- Holds five sensor housings in a row while a robot places glue on them.
- Datum: centre of the bar's footprint on the fixture plate; x right, y to the rear.
- Plate: 212 wide; 4 mm pins at x −70 and 60, standing 6 out; 4.5 mm screw holes from below at x ±96, all on y 0.
- Housing: 25.5 across. Its lead, up to 10 wide and 4 thick, leaves the rim. With the lead pointing left and 35° toward the front, a stub underneath, 10 across and 7 long, lies 4.5 left and 1 ahead of the middle.
- The nozzle reaches x ±100 and waits 68.5 above the plate.
- Another bar begins at y 41.
- Loaded by hand, shaken at 4.5 m/s², wetted by glue and solvent.
- Make 300 a year.

The bar must survive solvent, stay light on a moving table and not scratch the housings. Phenolic laminate does all three and mills cleanly: pockets from the top, threads and pin holes from below.

The block is 212 × 40 × 25 mm. Five pockets at 41 mm pitch lie from x −76.5 to 87.5, inside the nozzle's reach, with 15 mm between them for fingers. Each is 26 mm across and 5 mm deep, so a housing drops in with 0.25 mm a side.

A 12 mm well goes 8 mm deeper for the stub. A 12 mm wide channel leads the lead out at 35°, passing the next pocket with 4.5 mm to spare.

Two reamed holes, 4.03 mm, fit the pins. They lie at unequal distances from the middle, so the bar cannot go on the wrong way round. M4 threads 12.5 mm deep make up for the soft material, and end below the pockets.

The part in build123d (millimetres):

```python
"""Front nest."""

from build123d import *

UP = (0, 0, 1)
DOWN = (0, 0, -1)
PITCH = {3: 0.5, 4: 0.7, 5: 0.8, 6: 1, 8: 1.25}  # ISO metric coarse
LEAD_IN = 0.4
DOWEL_FREE = 4.03


def grid(xs, ys):
    return [(x, y) for y in ys for x in xs]


def both(size):
    return (-size, size)


def row(count, pitch, middle=0):
    return [middle + (k - (count - 1) / 2) * pitch for k in range(count)]


FIXTURE_W = 212
NEST_D = 40
NEST_H = 25
NEST_SCREWS_X = both(96)
FRONT_NEST_DOWELS_X = (-70, 60)
POCKET_PITCH, POCKET_SHIFT, POCKET_D, POCKET_DEPTH = 41, 5.5, 26, 5
WELL_D, WELL_DEPTH, WELL_AT, LEAD_W, LEAD_ANGLE = 12, 13, (-4.5, -1), 12, 35


def level(z, points):
    return [(x, y, z) for x, y in points]


def moved(points, dx, dy=0):
    return [(x + dx, y + dy) for x, y in points]


def facing(points, out):
    return Locations(*[Plane(p, z_dir=out).location for p in points])


def pad(plane, points, size, r, length, mode=Mode.ADD):
    """Rectangles with round corners, raised from the plane; r of half the width gives slots."""
    with BuildSketch(plane) as outline:
        with Locations(*points):
            if 2 * r == min(size):
                SlotOverall(max(size), min(size), rotation=90 if size[1] > size[0] else 0)
            elif r:
                RectangleRounded(*size, r)
            else:
                Rectangle(*size)
    extrude(outline.sketch, length, dir=plane.z_dir, mode=mode)


def drill(points, out, d, depth):
    with facing(points, out):
        Cylinder(d / 2, depth, align=(Align.CENTER, Align.CENTER, Align.MAX), mode=Mode.SUBTRACT)


def countersink(points, out, d, mouth):
    with facing(points, out):
        Cone(d / 2, mouth / 2, (mouth - d) / 2, align=(Align.CENTER, Align.CENTER, Align.MAX), mode=Mode.SUBTRACT)


def seat(points, out, d, depth, blind=False):
    """A reamed or bored hole with its lead-in; a blind one is drilled deeper than it is reamed."""
    drill(points, out, d, depth)
    if blind:
        drill(points, out, round(d - 0.2, 1), depth + 0.5)
    countersink(points, out, d, d + 2 * LEAD_IN)


def tap(points, out, m, depth):
    """A blind tapped hole: the core is drilled three pitches deeper than the thread."""
    drill(points, out, m, depth)
    drill(points, out, m - PITCH[m], depth + 3 * PITCH[m])


def flat(z):
    return Plane.XY.offset(z)


def nest(count, dowels):
    """A bar of pockets, each with a well and a slanted way for the part's lead."""
    pockets = grid(row(count, POCKET_PITCH, POCKET_SHIFT), [0])
    pad(flat(0), [(0, 0)], (FIXTURE_W, NEST_D), 2, NEST_H)
    with BuildSketch(flat(NEST_H)) as recesses:
        with Locations(*pockets):
            Circle(POCKET_D / 2)
            with PolarLocations(NEST_D * 0.6, 1, 180 + LEAD_ANGLE):
                Rectangle(NEST_D * 1.2, LEAD_W)
    extrude(recesses.sketch, -POCKET_DEPTH, mode=Mode.SUBTRACT)
    drill(level(NEST_H, moved(pockets, *WELL_AT)), UP, WELL_D, WELL_DEPTH)
    tap(level(0, grid(NEST_SCREWS_X, [0])), DOWN, 4, 12.5)
    seat(level(0, grid(dowels, [0])), DOWN, DOWEL_FREE, 7, blind=True)


with BuildPart() as bar:
    nest(5, FRONT_NEST_DOWELS_X)

result = bar.part
```
